- One part for two places in a toy's drive, each on a 2 mm steel shaft, knurled where the part sits, that it must grip without slipping along.
- Datum: the face toward its neighbour, at z = 0, with the neighbour on the minus side.
- Place one, backing a clutch spring: 5.5 mm outside, 0.4 mm wire, pressing with up to 2.4 N. The spring must stay centred. The wheel at its far end lies at z = -3.9 and moves 0.6 mm closer when the clutch slips. A wall stands at z = 2.2.
- Place two, keeping a loose wheel on its axle: the wheel's hub, 4.4 mm across, ends at z = -1.7 and needs a little end play. The collar turns in a slot 7.6 mm wide, and the axle ends at z = 1.8.
- Light grease, floor dust.
- 200,000 a year.

Both places need a shoulder on a 2 mm shaft, so one shape does both and saves a mould. Acetal presses on without cracking and rubs well against a turning hub.

- The disc is 6.5 mm across. It covers the 5.5 mm spring and leaves 0.55 mm each side in the 7.6 mm slot.
- It is 2 mm thick, which stays 0.2 mm short of the wall.
- A spigot 1.5 mm long, tapering from 4.2 to 4.0 mm, enters the spring's 4.7 mm inside and centres it. It ends 1.8 mm short of the clutch wheel even when that slips.
- At the axle the same spigot faces the hub and leaves 0.2 mm of end play.
- The bore is 1.98 mm and runs through disc and spigot, for at least 3 mm of grip.

It is injection moulded with the gate on the rim, away from the spring's seat and the hub.

The model, in FreeCAD:

```python
"""Clutch collar."""

import FreeCAD as App
import Part
from FreeCAD import Vector

PIN_PRESS = 1.98
COLLAR_D = 6.5
COLLAR_T = 2

collar = Part.makeCylinder(COLLAR_D / 2, COLLAR_T)
boss = Part.makeCone(4.2 / 2, 4 / 2, 1.5, Vector(0, 0, 0), Vector(0, 0, -1))
hole = Part.makeCylinder(PIN_PRESS / 2, COLLAR_T + 1.5 + 2, Vector(0, 0, -1.5 - 1))

result = collar.fuse(boss).cut(hole).removeSplitter()
Part.show(result)
```
